The last gear of a brush gearbox drives the roller of a robot vacuum cleaner.

Datum: the roller's axis, z = 0 on the outside of the gearbox floor, positive toward the lid.

- Driving gear: 48 teeth of module 0.6, 20 degrees, profile shift −0.3, in PA6, 20.4 mm away, from z 6.3 to 11.1. This gear has 20 teeth.
- Case: a PA6 bush from z −2 to 5.9, with a bore of 7.2 mm at the top that narrows by 0.6 degrees a side.
- Lid: a 5.6 mm hole from z 11.3 to 13.4.
- Roller: a socket 5.1 mm square, from z −4.4 to −10.2. The user frees the roller by sliding it 4.1 mm away along the axis.
- 0.06 N m at 1,250 rpm, 0.25 N m in a jam.
- Greased once, for life.
- 50,000 a year.

Gear, shaft and coupling are one acetal moulding. Acetal slides well in the PA6 bush and lid, so the gear needs no bearings, and one piece saves a joint that could slip.

The teeth are 5 mm wide, from z 6.1 to 11.1, with 0.2 mm of play at each end. A profile shift of +0.3 matches the driving gear. In a jam they carry 250 / 6 = 42 N, which with a form factor of 0.4 is 42 / (4.8 × 0.6 × 0.4) = 36 MPa.

Below them a 7 mm shaft tapers by 0.6 degrees a side, as the bush does, so the clearance stays at 0.2 mm along its length. A 5.4 mm journal runs in the lid.

The square is 4.8 mm and reaches 3.8 mm into the roller's socket, less than the 4.1 mm by which the roller slides away. A 3.2 mm hole from the lid end keeps the thick middle from sinking. It runs 1.1 mm into the square and takes about 8 percent of its strength there, so a jam twists it with 250 / (0.92 × 0.208 × 4.8³) = 12 MPa.

CAD program (CadQuery, mm):

```python
"""Roller gear."""

import math
import cadquery as cq

DRAFT = 1  # on the square
RIB_DRAFT = 0.6  # on the shaft and the hole
MODULE, SHIFT, THINNING = 0.6, 0.3, 0.06
ROLLER_GEAR = 20
BOX_TOP = 13.4
GEAR_Z = 2.3
GEAR_H = 8.8


def teeth(plane, count, shift):
    """Involute spur teeth, 20 degrees, with one tooth on the x axis."""
    pitch, alpha = MODULE * count / 2, math.radians(20)
    base, tip, root = pitch * math.cos(alpha), pitch + MODULE * (1 + shift), pitch - MODULE * (1.25 - shift)
    thick = MODULE * (math.pi / 2 + 2 * shift * math.tan(alpha)) - THINNING
    middle = (base + tip) / 2

    def involute(a):
        return math.tan(a) - a

    def on(k, r, side):
        half = thick / (2 * pitch) + involute(alpha) - involute(math.acos(min(base / r, 1)))
        a = 2 * math.pi * k / count + side * half
        return r * math.cos(a), r * math.sin(a)

    outline = plane.moveTo(*on(-1, root, 1))
    for k in range(count):
        outline = (
            outline.lineTo(*on(k, root, -1))
            .lineTo(*on(k, base, -1))
            .threePointArc(on(k, middle, -1), on(k, tip, -1))
            .lineTo(*on(k, tip, 1))
            .threePointArc(on(k, middle, 1), on(k, base, 1))
            .lineTo(*on(k, root, 1))
        )
    return outline.close()


top = GEAR_Z + GEAR_H
gear = teeth(cq.Workplane("XY", origin=(0, 0, top - 5)), ROLLER_GEAR, SHIFT).extrude(5)
collar = cq.Workplane("XY", origin=(0, 0, top)).circle(5.4 / 2).extrude(BOX_TOP - 0.2 - top)

# The shaft, the square and the hole narrow downwards
shaft = cq.Workplane("YX", origin=(0, 0, top - 5)).circle(7 / 2).extrude(top - 5 + 3.9, taper=RIB_DRAFT)
square = (
    cq.Workplane("YX", origin=(0, 0, -3.9))
    .placeSketch(cq.Sketch().rect(4.8, 4.8).vertices().fillet(0.6))
    .extrude(8.2 - 3.9, taper=DRAFT)
)
hole = cq.Workplane("YX", origin=(0, 0, BOX_TOP)).circle(3.2 / 2).extrude(BOX_TOP + 5, taper=RIB_DRAFT)

result = gear.union(collar).union(shaft).union(square).cut(hole)
```
